A drone's satellite receiver and compass stand clear of the power wiring on this mast.

Lower and upper fittings each have a 4.1 mm round socket, 8 mm deep, and the sockets' mouths are 31 mm apart. In each fitting one M2.5 set screw comes in from the craft's right, 3.5 mm from the socket's bottom. These two screws are all that holds the mast, and the compass must neither turn nor be set askew in assembly.

The worst case is a 30 N sideways knock on the receiver, 56 mm above the lower socket's mouth. The mast must not stay bent after it, and it must not be magnetic. We make 3,000 craft a year.

The sockets call for a 4 mm rod, 31 + 2 × 8 = 47 mm long. What remains is to choose a metal and to stop it turning.

At the lower socket's mouth the knock gives 30 × 56 = 1,680 N mm. A 4 mm rod has a section modulus of 6.3 mm³, so the stress is about 267 MPa. Ordinary 6061 would have little left before it stays bent. 7075-T6 yields at nearly twice that stress, and like the other it isn't magnetic.

I saw it from bright rod and mill two flats, each 4 mm long and 0.5 mm deep, centred 3.5 mm from the ends. The set screws bear on them, so neither fitting can turn. Both flats are milled in one clamping and lie in one plane, which lines the compass up with the frame by itself. They lie wholly inside the sockets, so the free length keeps its full section.

The model, in build123d:

```python
"""Mast. The set screws of foot and head bear on two flats in one plane, which keep the compass in line with the frame."""

from build123d import *

ARM_TOP = 207
PLATE_T = 2
TOP_Z = ARM_TOP
PUCK_Z = 266
MAST_D, MAST_SOCKET = 4, 8
MAST_FLAT_W = 4
MAST_FLAT_DEPTH = 0.5
MAST_FLAT_Z = 3.5
MAST_FOOT_H = 14
MAST_HEAD_H = 12
UP = (Align.CENTER, Align.CENTER, Align.MIN)
MAST_Z = TOP_Z + PLATE_T + MAST_FOOT_H - MAST_SOCKET
MAST_L = PUCK_Z - MAST_HEAD_H + MAST_SOCKET - MAST_Z
MAST_FLATS = [MAST_FLAT_Z, MAST_L - MAST_FLAT_Z]

with BuildPart() as mast:
    Cylinder(MAST_D / 2, MAST_L, align=UP)
    with Locations(*[(MAST_D / 2, 0, z) for z in MAST_FLATS]):
        Box(2 * MAST_FLAT_DEPTH, MAST_D, MAST_FLAT_W, mode=Mode.SUBTRACT)

result = mast.part
```
